A 100 A, 600 V fuse plugs into this part, which passes its current to a wire lug. Datum: the moulded floor it sits on; y = 0 at the notch in the fuse's blade.
- Fuse blade: 3.2 mm thick, 25.5 to 44.5 mm above the floor, y = -14 to 11. It goes in and out square to the floor.
- Grip: 38 N a side, of which a steel spring round the part at y = -5 gives 25 N, 31 mm up. The spring is 27.8 mm wide outside.
- A 3 mm pin rises through the part at y = 0, its head trapped below.
- Lug: 17 mm wide, flat from y = -46.5 to -15.5, M6 screw at y = -37.5. A rib under the lug hangs down past the part's end, from y = -46.7 outward, and keeps the lug from turning.
- Floor ribs 22.4 mm apart stop it turning.
- The next phase is 48 mm away; 25.4 mm of air must remain. A moulded wall 57 mm high stands midway between them from y = -30 to 48.
- At most 2.5 A/mm².
- 6,000 a year; cutting dies pay above 5,000.

At 2.5 A/mm² the clip needs 40 mm² of metal, yet its leaves must be thin enough to spring. I stamp it from hard CuCr1Zr strip 1.2 mm thick and silver plate it.

A flat floor 22 mm wide would have only 26 mm², or 3.8 A/mm². Side walls 11 mm high bring the section to 48 mm², and to 40 mm² at the screw hole. The 22 mm width leaves 26 mm of air to the next clip. The springs round the clips stand only 20.2 mm apart, which would be 5.2 mm too close in the open; the wall between them makes the way through air about 50 mm.

Between its bends the floor is flat for 17.2 mm, so the 17 mm lug lies fully on metal. The two leaves are 20 mm wide and start 0.5 mm beyond the lug. They lean in to parallel lands 3.2 mm apart, flat from 26.1 to 33.9 mm above the floor, where the blade sits. The model shows them on a blade: free, each leaf must lean in 0.9° further, about 0.5 mm at the lands. That gives the clip's own 13 N a side; formed as drawn, it would give none. Above the lands they flare to a mouth about 8.5 mm wide that guides the blade in.

The holes are 6.6 mm for the screw and 3.2 mm for the pin.

The model, in build123d:

```python
"""Load clip, drawn as it sits on a blade. Free, each leaf leans in 0.9 degrees further."""

from build123d import *

BAR_W = 20
CLIP_T = 1.2
BLADE_T = 3.2
M6_CLEAR = 6.6
PLAY = 0.2
AXIS_H = 35
LOAD_CLIP = -5
LOAD_BOLT = -37.5
PEG_D = 3
CLIP_W = 22
CLIP_WALL = 11
LAND = (25.5, 34.5)
LUG_SEAT = 9
CUT = Mode.SUBTRACT


def strip(points, t, r=None):
    """The section of a bent strip, from its centre line."""
    with BuildSketch() as section:
        with BuildLine():
            FilletPolyline(*points, radius=(r or t) + t / 2)
        trace(line_width=t)
    add(section.sketch)


def outline(points, r=0, mode=Mode.ADD):
    with BuildSketch() as shape:
        Polygon(*points, align=None)
        if r:
            fillet(shape.vertices(), r)
    add(shape.sketch, mode=mode)


def patch(x0, y0, x1, y1, r=0, mode=Mode.ADD):
    outline([(x0, y0), (x1, y0), (x1, y1), (x0, y1)], r, mode)


def circles(d, points, mode=Mode.ADD):
    with Locations(*points):
        Circle(d / 2, mode=mode)


jaws = [LOAD_CLIP]
start = LOAD_BOLT - LUG_SEAT
end = LOAD_CLIP + BAR_W / 2
bolt = LOAD_BOLT
pegs = [0]

m, wall, grip = CLIP_T / 2, (CLIP_W - CLIP_T) / 2, (BLADE_T + CLIP_T) / 2
leaf = [(wall, m), (wall, 14), (grip, LAND[0]), (grip, LAND[1]), (grip + 2.5, LAND[1] + 3)]
with BuildPart() as p:
    with BuildSketch(Plane.XZ.offset(-start)):
        strip([(-x, z) for x, z in leaf[::-1]] + leaf, CLIP_T)
    extrude(amount=start - end)
    with BuildSketch(Plane.YZ):
        patch(start, 0, end, CLIP_WALL)
        for y in jaws:
            patch(y - BAR_W / 2, 0, y + BAR_W / 2, 2 * AXIS_H)
    extrude(amount=CLIP_W, both=True, mode=Mode.INTERSECT)
    with BuildSketch():
        circles(PEG_D + PLAY, [(0, y) for y in pegs])
        circles(M6_CLEAR, [(0, bolt)])
    extrude(amount=CLIP_T, mode=CUT)

result = p.part
```
